Drifting snow must stay out of a rover's battery box, which closes with a hood. Box and hood meet on flat sheet-metal lips, 20 mm wide, round walls that measure 580 x 430 mm outside. Something has to seal between the lips down to -35 °C and survive the hood being opened for service.

From the middle of the box, eight M5 screws pass through the joint: at 0 and 260 mm either way along the length, 226 mm out to each side, and one at each end, 301 mm out on the centreline. Each runs in a steel spacer, 8 mm across and 2 high, that sets the gap. The box is vented, so there is no pressure to hold. Two are needed a year.

Thin sheet lips bow between screws 260 mm apart, so the seal must be soft and follow them. Closed-cell EPDM sponge does that, takes up no water and stays supple in frost.

I use 3 mm sheet. The spacers stop the lips at 2 mm, so the sponge is squeezed by a third however hard the screws are turned, and it springs back when the hood comes off.

The frame is one piece, 620 x 470 mm outside and 580 x 430 inside, which covers the lips and has no joints to leak. Eight 8 mm holes fit round the spacers, with at least 5 mm of sponge left on either side. It is laser-cut, so two a year need no cutting die.

The model, in OpenSCAD:

```openscad
// Battery gasket.

$fn = 96;

LIP = 20;
GASKET_FREE = 3;
LID_SPACER_D = 8;
BATTERY_BOX = [580, 430, 113];
ENDS = [-1, 1];

eps = 0.01;

// Three screws along each long side of a box, and one at each end.
function lip_holes(box) =
    let (long = box[0], short = box[1])
    concat(
        [for (i = [-1, 0, 1], j = ENDS) [i * (long / 2 - 30), j * (short + LIP + 2) / 2]],
        [for (i = ENDS) [i * (long + LIP + 2) / 2, 0]]
    );

module rounded(length, width, radius) {
    offset(r = radius)
        square([length - 2 * radius, width - 2 * radius], center = true);
}

module drill(points, d, depth) {
    for (p = points)
        translate([p[0], p[1], -eps])
            cylinder(d = d, h = depth + 2 * eps);
}

box = BATTERY_BOX;

difference() {
    linear_extrude(GASKET_FREE)
        rounded(box[0] + 2 * LIP, box[1] + 2 * LIP, 3);
    translate([0, 0, -eps])
        linear_extrude(GASKET_FREE + 2 * eps)
            rounded(box[0], box[1], 3);
    drill(lip_holes(box), LID_SPACER_D, GASKET_FREE);
}
```
